Wanted: a seat for a drone's battery on top of its plastic tank. The pack measures 180 mm across, 236 mm long and 108 mm high, and weighs 6 kg. Let y start at its front face and x at its middle.

The tank has four M5 threads at x ±102, y 90 and 220, in 13 mm flanges that stand 2 mm proud. Being a large moulding, it can shrink a millimetre or so off size. Two 25 mm straps, at y 50 and 190, go round pack and seat together. Three rubber strips, 15 × 1.5 mm, lie lengthwise under the pack at x −80, 0 and 80.

Crews change the pack by hand many times a day: straps off, lift, slide out forward. There are only 9 mm of free height above it. Landings reach 3 g. Spray gets everywhere. 2,000 a year.

The straps hold the pack down, so the plate only has to locate it and spread its 6 × 9.81 × 3 = 177 N over the four seats. Aluminium sheet of 2 mm, laser-cut, bent and anodised, does this without a special tool.

Six bent lips stand round the pack with 0.5 mm of play: two in front, two behind and one on each side. They rise 7 mm above the pack's underside. That stops it from sliding, yet a lift of 7.5 mm clears them within the 9 mm available.

The screw holes are 8 mm wide, which lets an M5 screw sit 1.5 mm off in any direction and takes up the tank's shrinkage. Thick washers must cover them. The ears for these screws stand outside the pack, so heads and washers stay clear of it.

Four windows save weight. The strips left between and beside them carry the rubber.

CAD program (build123d, mm):

```python
"""Battery plate. y = 0 lies 190 mm behind the pack's front face, z = 0 on the plate's underside."""

from build123d import *

BATTERY_W = 180
BATTERY_L = 236
BATTERY_FRONT = -190
PLATE_T, PAD_T = 2, 1.5
LIP_H, LIP_PLAY, LIP_R = 7, 0.5, 2  # the pack drops in between bent lips
PLATE_LIPS = [  # heading, the pack's face, and the stretches along it
    (-90, -BATTERY_FRONT, [(-75, -35), (35, 75)]), (90, BATTERY_FRONT + BATTERY_L, [(-75, -35), (35, 75)]),
    (0, BATTERY_W / 2, [(-80, -30)]), (180, BATTERY_W / 2, [(30, 80)])]
PLATE_SCREWS = [(x, y) for x in (-102, 102) for y in (-100, 30)]
PLATE_HOLE = 8
STRAPS_Y = (-140, 0)  # one each side of the pack's middle
CUT = Mode.SUBTRACT
KEEP = Mode.INTERSECT


def polygon(points, plane=Plane.XY, r=0):
    with BuildSketch(plane) as sketch:
        Polygon(*points, align=None)
        if r:
            fillet(sketch.vertices(), r)
    return sketch.sketch


def oblong(u0, u1, v0, v1, plane=Plane.XY, r=0):
    (u0, u1), (v0, v1) = sorted((u0, u1)), sorted((v0, v1))
    return polygon([(u0, v0), (u1, v0), (u1, v1), (u0, v1)], plane, r)


def spun(point, angle):
    return tuple(Vector(point).rotate(Axis.Z, angle))[:2]


def plate_outline(lips=0):
    """The flat of the plate, as far as its bends and so much further."""
    inset = LIP_R + 1
    with BuildSketch() as outline:
        add(oblong(inset - BATTERY_W / 2, BATTERY_W / 2 - inset, BATTERY_FRONT + inset, BATTERY_FRONT + BATTERY_L - inset, r=8))
        for y in {y for _, y in PLATE_SCREWS}:
            with Locations((0, y)):
                SlotCenterToCenter(2 * PLATE_SCREWS[-1][0], 18)
        with Locations(*[(0, y) for y in STRAPS_Y]):
            RectangleRounded(BATTERY_W, 30, 2)
        for heading, face, stretches in PLATE_LIPS:
            for stretch in stretches:
                add(oblong(face - 2 * inset, face + LIP_PLAY - LIP_R + lips, *stretch), rotation=heading)
        with Locations(*PLATE_SCREWS):
            Circle(PLATE_HOLE / 2, mode=CUT)
        for x in (-40.5, 40.5):
            for y0, y1 in ((-172, -110), (-90, 20)):
                add(oblong(x - 30.5, x + 30.5, y0, y1, r=8), mode=CUT)
    return outline.sketch


high = PLATE_T + PAD_T + LIP_H
with BuildSketch() as lip:
    with Locations((0, PLATE_T + LIP_R)):
        Circle(PLATE_T + LIP_R)
        Circle(LIP_R, mode=CUT)
    add(oblong(0, high, 0, PLATE_T + LIP_R), mode=KEEP)
    add(oblong(LIP_R, LIP_R + PLATE_T, PLATE_T + LIP_R, high))
with BuildPart() as plate:
    extrude(plate_outline(), PLATE_T)
    for heading, face, stretches in PLATE_LIPS:
        for start, end in stretches:
            section = Rot(0, 0, heading) * Pos(face + LIP_PLAY - LIP_R, start) * Plane.XZ.location * lip.sketch
            extrude(section, end - start, dir=spun((0, 1), heading))

result = plate.part
```
